- Three equal covers, side by side, close a heated bath. Two people lift each one off before the crane comes in. Design the cover itself.
- The tank's opening is 2800 x 1900 mm. Round it lies a recess of 2872 x 2036 mm, 24 mm deep and centred on the opening, whose flat ledge carries the covers.
- Datum for fittings: the cover's centre. Three ribs, 1880 mm long, 50 mm wide and 22 mm high, are fixed beneath it across the tank, at 0 and ±402 mm along the tank.
- Over each outer rib stands a bow handle with two M8 threads, 280 mm apart along the rib. Its screws come from below.
- Ribs and handles add 10 kg. No one may lift more than 25 kg.
- Vapour at up to 70 °C below, alkaline drips from above.
- 36 a year.

Weight decides the sheet. In 1.5 mm stainless 304 the cover weighs about 25 kg (3.1 dm³ x 7.9), so with ribs and handles each person lifts some 17.5 kg. In 3 mm it would be near 59 kg in all, over the limit for two.

Three covers of 954 mm, with 3 mm between them and 2 mm at the ends, fill the 2872 mm recess. The width of 2020 mm rests 60 mm on each long ledge and leaves 8 mm at each side. Even pushed right across, the cover still has 52 mm of support.

All four edges are folded down 26 mm. They stiffen the thin sheet and carry the cover. They also reach 2.5 mm below the ribs, so a cover put down on a flat floor stands on its edges. The flanges stop 3 mm short of the corners, which keeps the folds clear of each other.

Four 9 mm holes, at ±402 and ±140 mm, take the M8 handle screws. Outline and holes are laser cut, and the edges are folded on the brake.

The model, in CadQuery:

```python
"""Lid."""

import cadquery as cq

SKIN = 1.5  # sheet thickness
CLEAR = {4: 4.5, 5: 5.5, 6: 6.6, 8: 9}  # clearance holes
LID_L = 954
LID_W = 2020
LID_HIGH = 26
LID_HANDLE_X = 402
LID_HANDLE_SPAN = 280


def block(wide, long, high, radius):
    """Block on the XY plane with its two top edges along Y rounded."""
    return (
        cq.Workplane("XY")
        .box(wide, long, high, centered=(True, True, False))
        .edges("|Y and >Z")
        .fillet(radius)
    )


def folded(wide, long):
    """Folded sheet: a U along Y that stands on its legs, and each inside radius is one thickness."""
    inside = block(wide - 2 * SKIN, long, LID_HIGH - SKIN, SKIN)
    return block(wide, long, LID_HIGH, 2 * SKIN).cut(inside)


relief = 4 * SKIN
result = (
    folded(LID_W, LID_L - relief)
    .rotate((0, 0, 0), (0, 0, 1), 90)
    .union(folded(LID_L, LID_W - relief))
    .faces(">Z")
    .workplane(origin=(0, 0, LID_HIGH))
    .rect(2 * LID_HANDLE_X, LID_HANDLE_SPAN, forConstruction=True)
    .vertices()
    .hole(CLEAR[8])
)
```
